This plate is one of a pair that carries a wafer chuck from a machine's vertical lift slide. Datum: the plate's lower tip face, in line with the chuck axis; sizes are mm up, then back.

- **Tip:** a steel cross plate seats at height 0. It brings M6 screws at -45, 0 and 45 back, and two 4 mm pins standing 6 proud at ±33.
- **Root:** the slide face is 290 back, with M6 bolts at heights 233, 263, 293 and 323.
- **Outer face:** M5 screws at (63, 90), (93, 90), (93, 115); M4 at (51, -36), (76, -36).
- **Keep clear:** a 60 mm hose flange centred on (78, 166).

Each plate takes 50 N up or down at the tip and may bend 0.02 mm. The slide lifts it every cycle, so save weight. Clean room, alcohol wipes. We need 80 a year, the same part left and right.

Bending in its own plane is easy for a deep plate, so the edges decide the thickness. An M6 thread in a 15 mm edge has 4.5 mm of metal on each side. 6061 plate is light, and milling suits 80 a year; black anodising stands the wiping.

The outline runs diagonally from tip to root. Its rear edge passes about 10 mm clear of the hose flange. Two 78 mm windows remove 0.39 kg. Beside the first window two strips remain, 13 and 43 mm wide, and they still keep the tip's movement under 0.01 mm.

The M6 holes are blind, tapped 17 mm deep. The pin holes are reamed to 4.03 mm, a slip fit, so the plate can be taken off; over 66 mm that play moves the root holes by only 0.13 mm. The bracket holes are tapped right through. Three further M4 holes are spare.

The part in FreeCAD (millimetres):

```python
"""Side plate."""

import FreeCAD as App
import Part
from FreeCAD import Vector
from math import radians, tan

PITCH = {3: 0.5, 4: 0.7, 5: 0.8, 6: 1}
BLIND = {3: (6.5, 7.3), 4: (11, 12.5), 6: (17, 19)}  # tapped depth with the tap's lead of 2.5 pitches, drilled depth
DRILL_POINT = 118
SIDE_T = 15
SIDE_L = 342
SIDE_R = 8
TIP_HALF, ROOT_X, ROOT_Z = 55, 214, 290
SIDE_FILLETS = [(ROOT_X, 238), (17, TIP_HALF)]
SIDE_OUTLINE = [(0, -TIP_HALF), (58, -TIP_HALF), (SIDE_L, 80), (SIDE_L, ROOT_Z), (ROOT_X, ROOT_Z), *SIDE_FILLETS, (0, TIP_HALF)]
WINDOW_D, WINDOWS = 78, [(104, 24), (240, 126)]
TIP_SCREWS = (-45, 0, 45)
TIP_DOWELS = (-33, 33)
DOWEL_DRILL = 3.8
DOWEL_SLIP = (9, 4.03, 8.5)
ROOT_HOLES = [ROOT_X + 19 + 30 * k for k in range(4)]  # M6 for the machine's lift slide
ELBOW_HOLES = [(63, 90), (93, 90), (93, 115)]  # M5
SWITCH_HOLES = [(51, -36), (76, -36)]  # M4
SPARE_HOLES = [(51, 14), (282, 265), (322, 265)]  # M4


def drilled(d, depth, finished, finished_depth):
    """The room of a blind hole below z = 0, with its drill point and its tapped or reamed length."""
    tip = depth + d / 2 / tan(radians(DRILL_POINT / 2))
    points = [(0, 0), (finished / 2, 0), (finished / 2, -finished_depth),
              (d / 2, -finished_depth), (d / 2, -depth), (0, -tip), (0, 0)]
    profile = Part.Face(Part.makePolygon([Vector(x, 0, z) for x, z in points]))
    return profile.revolve(Vector(0, 0, 0), Vector(0, 0, 1), 360)


TAPPED = {m: drilled(m - PITCH[m], deep, m, thread) for m, (thread, deep) in BLIND.items()}

reamed = drilled(DOWEL_DRILL, *DOWEL_SLIP)

outline = Part.makePolygon([Vector(x, y, -SIDE_T) for x, y in SIDE_OUTLINE + SIDE_OUTLINE[:1]])
plate = Part.Face(outline).extrude(Vector(0, 0, SIDE_T))
corners = [Vector(x, y, -SIDE_T / 2) for x, y in SIDE_FILLETS]
plate = plate.makeFillet(SIDE_R, [e for e in plate.Edges
                                  if any(e.CenterOfMass.distanceToPoint(p) < 0.01 for p in corners)])

holes = []
for d, places in (WINDOW_D, WINDOWS), (5, ELBOW_HOLES), (4, SWITCH_HOLES + SPARE_HOLES):
    for x, y in places:
        holes.append(Part.makeCylinder(d / 2, SIDE_T + 2, Vector(x, y, -SIDE_T - 1)))

from_tip = App.Rotation(Vector(0, 1, 0), -90)
from_root = App.Rotation(Vector(1, 0, 0), -90)
for y in TIP_SCREWS:
    holes.append(TAPPED[6].transformed(App.Placement(Vector(0, y, -SIDE_T / 2), from_tip).toMatrix()))
for x in ROOT_HOLES:
    holes.append(TAPPED[6].transformed(App.Placement(Vector(x, ROOT_Z, -SIDE_T / 2), from_root).toMatrix()))
for y in TIP_DOWELS:
    holes.append(reamed.transformed(App.Placement(Vector(0, y, -SIDE_T / 2), from_tip).toMatrix()))

result = plate.cut(holes)
Part.show(result)
```
